- Joins four coils of one motor phase to that phase's supply pin. Angles run counter-clockwise from three o'clock, seen from the motor's rear; heights are from the ring's lower edge.
- Sits on edge in a plastic carrier: notches 1 mm wide and 2.5 mm deep at radius 24.3.
- Coil wires, 0.45 mm, cross the ring radially at 8.5°, 98.5°, 188.5° and 278.5°, with their middle 4.7 mm up.
- Supply pin, 1.2 mm square, crosses at 45°, with its underside 7 mm up.
- The next ring's inner face is at radius 26.4.
- All joints are fused. The whole lies in epoxy, up to 150 °C.
- Phase current 6.4 A rms lasting, 21 A rms for seconds, shared equally by the coils.
- One per motor, 5,000 a year.

A ring punched from sheet would turn its whole middle into scrap. I stamp a straight copper strip instead, with its forks standing up from one edge, and roll it into an open hoop.

The strip is 0.8 × 3 mm. From the pin, one way round serves three coils and the other way one, so the fullest stretch carries three quarters of the current. That is 4.8 A on 2.4 mm², or 2 A/mm² lasting, and 6.6 A/mm² at peak.

The hoop covers about 285° and ends just past its last forks; the remaining stretch would connect nothing. Both ends stay straight for 1 mm.

Each coil fork is 3.2 mm wide, with a 0.7 mm slot from 3.2 to 5.2 mm up. The pin's fork is 4 mm wide and taller, with a 1.5 mm slot whose floor is at 7 mm. The forks are pinched shut on wire and pin, then fused.

CAD program (CadQuery, mm):

```python
"""Bus ring U."""

import math
import cadquery as cq

TEETH = 12
BUS_T, BUS_W, BUS_LEG, BUS_INNER_R, BUS_PITCH = 0.8, 3, 1, 24.3, 2.5
BUS_R = {name: BUS_INNER_R + k * BUS_PITCH for k, name in enumerate(("U", "V", "W", "star"))}
BUS_OPEN = 105  # the forks are sorted from this angle on; ring U's gap runs from 106 to 181
COIL_FORK, PIN_FORK = (3.2, 0.7, 3.2, 5.2), (4, 1.5, 7, 9)  # width, slot, the slot's floor, top
TAIL_ASIDE = 3.6
WINDING_ANGLE, WINDING_POLES, WINDING_PITCH = 45, 3, 5


def polar(radius, degrees):
    return radius * math.cos(math.radians(degrees)), radius * math.sin(math.radians(degrees))


TOOTH_ANGLES = [360 / TEETH * k for k in range(TEETH)]


def pole_places(poles, pitch):
    return [(k - (poles - 1) / 2) * pitch for k in range(poles)]


PHASE_POLE = dict(zip("WUV", pole_places(WINDING_POLES, WINDING_PITCH)))
RING_TEETH = {"U": TOOTH_ANGLES[0::3], "V": TOOTH_ANGLES[1::3], "W": TOOTH_ANGLES[2::3], "star": TOOTH_ANGLES}


def tail_angles(name):
    """A coil starts at its phase's ring on one side of the tooth, and ends at the star ring on the other."""
    return [tooth + (-1 if name == "star" else 1) * math.degrees(TAIL_ASIDE / BUS_R[name]) for tooth in RING_TEETH[name]]


def forks(name):
    """Angle and sizes of each fork on a ring, from its opening on: one for each coil's end, and a taller one for the socket's pin."""
    found = [(angle, *COIL_FORK) for angle in tail_angles(name)]
    if name in PHASE_POLE:
        found.append((WINDING_ANGLE + math.degrees(math.asin(PHASE_POLE[name] / BUS_R[name])), *PIN_FORK))
    return sorted((BUS_OPEN + (angle - BUS_OPEN) % 360, *sizes) for angle, *sizes in found)


def ring_ends(name):
    beyond = math.degrees((COIL_FORK[0] / 2 + BUS_LEG / 2) / BUS_R[name])
    return forks(name)[0][0] - beyond, forks(name)[-1][0] + beyond


name = "U"
slotted = True

radius, (start, end) = BUS_R[name], ring_ends(name)


def strip(angle, z0, z1):
    inner, outer = radius - BUS_T / 2, radius + BUS_T / 2
    plane = cq.Plane(origin=(0, 0, 0), xDir=(*polar(1, angle), 0), normal=(*polar(1, angle - 90), 0))
    return cq.Workplane(plane).polyline([(inner, z0), (outer, z0), (outer, z1), (inner, z1)]).close()


ring = strip(start, 0, BUS_W).revolve(end - start, (0, 0), (0, 1))
for angle, leg in ((start, BUS_LEG), (end, -BUS_LEG)):  # both ends stay straight
    ring = ring.union(strip(angle, 0, BUS_W).extrude(leg))
for angle, width, slot, floor, top in forks(name):
    arc = math.degrees(width / radius)
    ring = ring.union(strip(angle - arc / 2, BUS_W, top).revolve(arc, (0, 0), (0, 1)))
    if slotted:
        ring = ring.cut(
            cq.Workplane("XY")
            .box(2 * BUS_T, slot, top, centered=(True, True, False))
            .rotate((0, 0, 0), (0, 0, 1), angle)
            .translate((*polar(radius, angle), floor))
        )

result = ring
```
